Where a serving robot's left arm bends, a cover must hide both the bend and the end of a strip that carries the tray. The arm is a 28 mm steel tube; its forearm runs level to the front, and its upper arm rises 23° to the rear, with an 84 mm bend radius. Take the crossing of both centre lines as datum. The strip, 20 mm wide and 6 mm thick, comes in from the right under the forearm, 24 mm ahead, and ends 11 mm past the tube's axis. An M6 screw from above holds strip and tube there: it enters the tube, whose wall is 2 mm thick, through a 10.1 mm hole in the top, and its thread is in the strip. The cover goes on over the forearm's open front end, before the strip. The tray's rim passes 50 mm away. It takes knocks, drips and wiping, but none of the tray's load. We build 60 a year.

The cover is a ball of 84 mm, which hides the bend and leaves 8 mm to the tray's rim. Its flared bore and inner hollow cannot be drilled from outside, so it is printed in PA12, then filled and painted.

The bore is 28.6 mm and fans upward toward the rear, so a closed, one-piece ball slides along the straight forearm up to the bend. A 20.8 mm wide slot underneath, open to the right, takes the strip from below after the ball is in place.

The screw must not squeeze plastic. It passes through a 35 mm steel sleeve that stands on the tube's lower wall, and an 11 mm counterbore sinks its head below the ball's surface. Behind the screw the ball is hollow, with a 3.5 mm wall. Drips that run down the upper arm enter the rear mouth, which stands open 15 mm under the tube, and in a closed hollow about 37 ml could stand. So a 6 mm hole drains it through the wall straight below the datum, where the hollow is lowest. The thin lip ahead of the slot is cut back to a blunt edge, which does not chip.

The part in build123d (millimetres):

```python
"""Left elbow."""

import math
from build123d import *

GLUE_LINE = 0.1
ARM_DROP = 23
TUBE_D = 28
ELBOW_R = 42
TUBE_WALL = 2
TUBE_PLAY = 0.6
ELBOW_SCREW = 24
COVER_WALL = 3.5
DRAIN_D = 6
COUNTERBORE = 11
SLEEVE_D = 10
SLEEVE_BOSS = 20
SLEEVES = {"Shoulder": 30, "Elbow": 35, "Hand": 40}
SLOT_L, ELBOW_LIP_R = 60, 21  # length of the strip's slot; the ball's lip ahead of it ends at this radius, 2 thick
BEARER_W = 20
BEARER_PAST = 11
SLEEVE_FOOT = -round(math.sqrt((TUBE_D / 2 - TUBE_WALL) ** 2 - (SLEEVE_D / 2) ** 2), 2)  # where a sleeve stands on the tube's lower wall
ELBOW_SEAT = SLEEVE_FOOT + SLEEVES["Elbow"]
SLOT_Y, SLOT_TOP = SLOT_L / 2 - BEARER_PAST - 0.5, 0.2 - TUBE_D / 2
CLEAR = {3: 3.4, 4: 4.5, 5: 5.5, 6: 6.6, 8: 9, 10: 11}
LOW = (Align.CENTER, Align.CENTER, Align.MIN)
HIGH = (Align.CENTER, Align.CENTER, Align.MAX)


def bore(diameter, depth):
    Cylinder(diameter / 2, depth, align=HIGH, mode=Mode.SUBTRACT)


def screw_way(seat, depth):
    """Counterbore, sleeve's seat and clearance hole for an M6 cap screw that crosses the arm from above."""
    with Locations((0, 0, seat)):
        Cylinder(COUNTERBORE / 2, 30, align=LOW, mode=Mode.SUBTRACT)
        bore(SLEEVE_D + 2 * GLUE_LINE, seat)
        bore(CLEAR[6], depth)


def bearer_slot(inward):
    """The slot under the tube that takes the strip's end from below"""
    width = BEARER_W + 0.8
    with Locations((0, inward * SLOT_Y, SLOT_TOP)):
        Box(width, SLOT_L, ELBOW_R, align=HIGH, mode=Mode.SUBTRACT)
    with Locations((0, 0, SLOT_TOP - 1)):
        Box(width, 20, 6, align=LOW, mode=Mode.SUBTRACT)  # no feather edge toward the bore


inward = 1

way, rise = TUBE_D + TUBE_PLAY, (ELBOW_R + 3) * math.tan(math.radians(ARM_DROP)) + 1.5
with BuildPart() as ball:
    Sphere(ELBOW_R, rotation=(0, 90, 0))
    split(bisect_by=Plane.YZ.offset(ELBOW_R - 4), keep=Keep.BOTTOM)
    with BuildPart(mode=Mode.SUBTRACT):  # hollow behind the screw
        Sphere(ELBOW_R - COVER_WALL, rotation=(0, 90, 0))
        split(bisect_by=Plane.YZ.offset(SLEEVE_BOSS / 2 + COVER_WALL - ELBOW_SCREW))
        split(bisect_by=Plane.YZ.offset(ELBOW_R - 18), keep=Keep.BOTTOM)
    with Locations(Rot(0, 90, 0)):
        Hole(way / 2)
    for x, high in ((-18, 0.4), (ELBOW_R + 3, rise)):  # the bore fans out, so that the ball slides up to the bend
        with BuildSketch(Plane.YZ.offset(x)), Locations((0, high / 2 - 0.1)):
            SlotOverall(way + high + 0.2, way + 0.2, rotation=90)
    loft(ruled=True, mode=Mode.SUBTRACT)
    with Locations((-ELBOW_SCREW, 0)):
        screw_way(ELBOW_SEAT, ELBOW_SEAT)
        bearer_slot(inward)
    with BuildSketch(Plane.YZ.offset(-ELBOW_SCREW)):  # the lip ahead of the slot ends blunt
        with Locations((inward * SLOT_Y, SLOT_TOP)):
            Rectangle(SLOT_L, ELBOW_R, align=(Align.CENTER, Align.MAX))
        Circle(ELBOW_LIP_R, mode=Mode.SUBTRACT)
    extrude(amount=-ELBOW_R, mode=Mode.SUBTRACT)
    bore(DRAIN_D, ELBOW_R + 1)  # drips leave the hollow at its lowest point

result = ball.part
```
